- Half of a collar round a robot's upper arm. It carries a post that guides the welding torch's hose bundle.
- Arm: an aluminium tube, 107.95 mm outside, wrapped in a rubber strip 2 mm thick and 30 mm wide. The tube may not be drilled.
- The other half of the collar has 5.5 mm holes for M5 screws, 69.8 mm to each side of the tube's axis. Its ears end 1 mm short of the parting plane.
- Post: 22 mm across, standing radially in the middle of this half on an M8 stud that enters 15 mm.
- The bundle pulls with up to 100 N, 70 mm above the post's foot.
- The place along the arm is adjusted when the cell is set up.
- Spatter and dust; 200 a year.

The collar must grip a thin tube without marking it and still slide when loosened. The saddle is bored to 111.55 mm over a liner that measures 111.95 mm, so the rubber is squeezed by 0.2 mm all round.

Its ears also stop 1 mm short of the parting plane. The 2 mm gap between the halves lets the screws pull on the liner before metal meets metal. The M5 threads are in this half, so no nuts are needed.

The ring is 7 mm thick, but the stud needs more. A boss, 24 mm wide, stands 16 mm above the bore and gives the M8 thread two diameters in aluminium. With the bundle's 100 N acting 70 mm above it, the boss takes 7 N m.

The outline is flat and 19.05 mm wide, so it is milled from plate, with rounded corners where ears and boss meet the ring.

The model, in OpenSCAD:

```openscad
// Upper arm collar saddle. The saddle carries the post and is tapped; the strap has clearance holes.

$fn = 240;

upper_tube = 107.95;
collar_w = 19.05;
collar_t = 7;
collar_ear = 9;
collar_boss = 16;
liner = 2;
screw_tap = 5;
post_hole = 8;
gap = 1;
half = 12;
eps = 0.01;

collar_bore = upper_tube / 2 + liner - 0.2;
collar_screws = [for (way = [-1, 1]) way * (collar_bore + collar_t + 7)];

function unit(v) = v / norm(v);
function xy(p) = [p[0], p[1]];

// The arc that rounds corner p, between its neighbours a and b.
function corner(a, p, b, r) =
    let (
        u = unit(a - p),
        v = unit(b - p),
        h = acos(u * v) / 2,
        c = p + unit(u + v) * r / sin(h),
        start = p + u * r / tan(h) - c,
        from = atan2(start[1], start[0]),
        sweep = (180 - 2 * h) * sign(cross(p - a, b - p)),
        n = ceil($fn * abs(sweep) / 360)
    )
    [for (i = [0:n]) c + r * [cos(from + sweep * i / n), sin(from + sweep * i / n)]];

// A face from its corners [x, y, radius].
module outline(points) {
    n = len(points);
    polygon([
        for (i = [0:n - 1])
            let (p = points[i])
            each p[2] == 0
                ? [xy(p)]
                : corner(xy(points[(i + n - 1) % n]), xy(p), xy(points[(i + 1) % n]), p[2])
    ]);
}

// Half a ring with two ears, before it is bored.
module collar_outline() {
    r = collar_bore + collar_t;
    a = asin((collar_ear + 5) / r);
    b = 90 - asin((half + 5) / r);
    reach = r / cos((b - a) / 2);
    side = [
        [r + 13, gap, 0],
        [r + 13, collar_ear, 1],
        [(r - collar_ear * sin(a)) / cos(a), collar_ear, 4.5],
        [reach * cos((a + b) / 2), reach * sin((a + b) / 2), r - 0.1],
        [half, (r - half * cos(b)) / sin(b), 4.5],
        [half, r - collar_t + collar_boss, 0]
    ];
    outline(concat(
        side,
        [for (i = [len(side) - 1:-1:0]) [-side[i][0], side[i][1], side[i][2]]]
    ));
}

// A hole along y, from y = 0 out through the face at y = depth.
module hole(d, depth, x = 0) {
    translate([x, -eps, collar_w / 2])
        rotate([-90, 0, 0])
            cylinder(d = d, h = depth + 2 * eps);
}

difference() {
    linear_extrude(collar_w)
        collar_outline();

    translate([0, 0, -eps])
        cylinder(r = collar_bore, h = collar_w + 2 * eps);

    for (x = collar_screws)
        hole(screw_tap, collar_ear, x);

    hole(post_hole, collar_bore + collar_boss);
}
```
